In a carton lift, the leading edge of each platform hangs from its chains by a pivot that can slide in a slot. A ring on the pivot screw keeps the platform's lug off the chain's fittings and takes the sideways rubbing.

- Screw: 10 mm ground shoulder, square to a flat block on the chain.
- Two chain pins stand 2.5 mm out of the block, 12.7 mm to either side of the screw. Retaining clips of 12 mm outside diameter sit on them, against the block.
- Lug: a flat steel plate, its face 5 mm from the block. Its slot is 16.3 mm wide and 52 mm long, with a slider in it that carries the screw.
- The ring must not drop into the slot, and the lug needs a little side play.
- No lubrication between service visits; 420 a year.

Two neighbours pull the shape opposite ways. Near the block the ring has to fit between the clips, which leave 25.4 − 12 = 13.4 mm. At the lug it has to bridge a slot 16.3 mm wide. So it is stepped.

The neck is 13 mm across and 3 mm long, which carries it past the pins with 0.5 mm to spare. Then a flange 25 mm across and 1.5 mm thick lies over the slot and bears on more than 4 mm of lug on each side. The whole ring is 4.5 mm long in a 5 mm space, so the lug keeps 0.5 mm of side play. The bore is 10.2 mm, free on the screw.

Phosphor bronze rubs on a steel lug without seizing when it runs dry. The ring is turned from bar and parted off, with no tooling.

The model, in CadQuery:

```python
"""Wide thrust ring."""

import cadquery as cq

# outside, inside, length
WIDE_THRUST = (25, 10.2, 4.5)
THRUST_NECK = 13
THRUST_FLANGE_T = 1.5


def thrust_ring(outside, inside, length):
    return (
        cq.Workplane("XY")
        .circle(THRUST_NECK / 2)
        .extrude(length)
        .union(
            cq.Workplane("XY")
            .workplane(offset=length - THRUST_FLANGE_T)
            .circle(outside / 2)
            .extrude(THRUST_FLANGE_T)
        )
        .faces(">Z")
        .workplane(origin=(0, 0, length))
        .hole(inside)
    )


result = thrust_ring(*WIDE_THRUST)
```
